Inside a robot's forearm a shaft carries torque from a gear at the elbow to a reducer at the front. Datum: elbow axis, z forward, mm.

- Rear: gear hub, bore 44, z = 102 to 146. It must not work loose or creep.
- Front: reducer input, bore 44, z = 760 to 801, narrower beyond. The shaft enters it blind at assembly, so it must slide in.
- Both hubs have a keyway 6 wide and 2.8 deep.
- A second shaft, 31.75 across, runs through the middle at another speed and must not touch.
- The narrowest housing bore ahead of the gear hub is 86.
- Peak torque 64 N·m, up to 2,260 rpm.
- 1,000 a year.

Another shaft runs through it, so this one is a tube. Drawn 42CrMo4 tube, 44.45 outside and 34.93 inside, leaves 1.6 mm all round the inner shaft. It only needs cutting to 696 mm, grinding at the ends and two key seats. Boring a bar that long would cost far more.

Torsion is mild: 64 N·m makes 6 MPa in the plain tube. Over some 650 mm between the hubs' middles, it first whirls near 16,000 rpm.

The key seats decide the wall. The usual key for a 44 mm shaft sits 5 mm deep and would break through the 4.5 mm wall. A 6 × 6 key sits 3.5 mm deep and leaves 1 mm. At 64 N·m it presses on the hub's keyway with about 83 MPa.

The rear end is ground 0.04 mm over 44 for a press fit in the gear. The front end is 0.025 mm under, so that it slides in. Both ends have 1 mm chamfers.

The part in CadQuery (millimetres):

```python
"""J4 shaft."""

import cadquery as cq

PLAY = 0.05
GRIP = 0.04  # on the diameter of pressed shafts and needle cups
KEY_WIDTH, KEY_DEPTH = 6, 3.5  # DIN 6885; tubes take a shallow key
SHORT_KEY = 20
SHAFT_LEAD_IN = 1

stock, bore, d = 44.45, 34.93, 44
start, end = 104, 800
rear, front = start + 42, end - 48  # lengths of the ground ends
keys = (114, 770)

tight, easy = (d + GRIP) / 2, d / 2 - PLAY / 4

# A section of (radius, z) points
shaft = (
    cq.Workplane("XZ")
    .polyline([
        (bore / 2, start),
        (tight - SHAFT_LEAD_IN, start),
        (tight, start + SHAFT_LEAD_IN),
        (tight, rear),
        (stock / 2, rear),
        (stock / 2, front),
        (easy, front),
        (easy, end - SHAFT_LEAD_IN),
        (easy - SHAFT_LEAD_IN, end),
        (bore / 2, end),
    ])
    .close()
    .revolve(360, (0, 0, 0), (0, 1, 0))
)

key_seats = (
    cq.Workplane("YZ")
    .workplane(offset=d / 2 - KEY_DEPTH)
    .pushPoints([(0, key + SHORT_KEY / 2) for key in keys])
    .slot2D(SHORT_KEY, KEY_WIDTH, 90)
    .extrude(d / 2)
)

result = shaft.cut(key_seats)
```
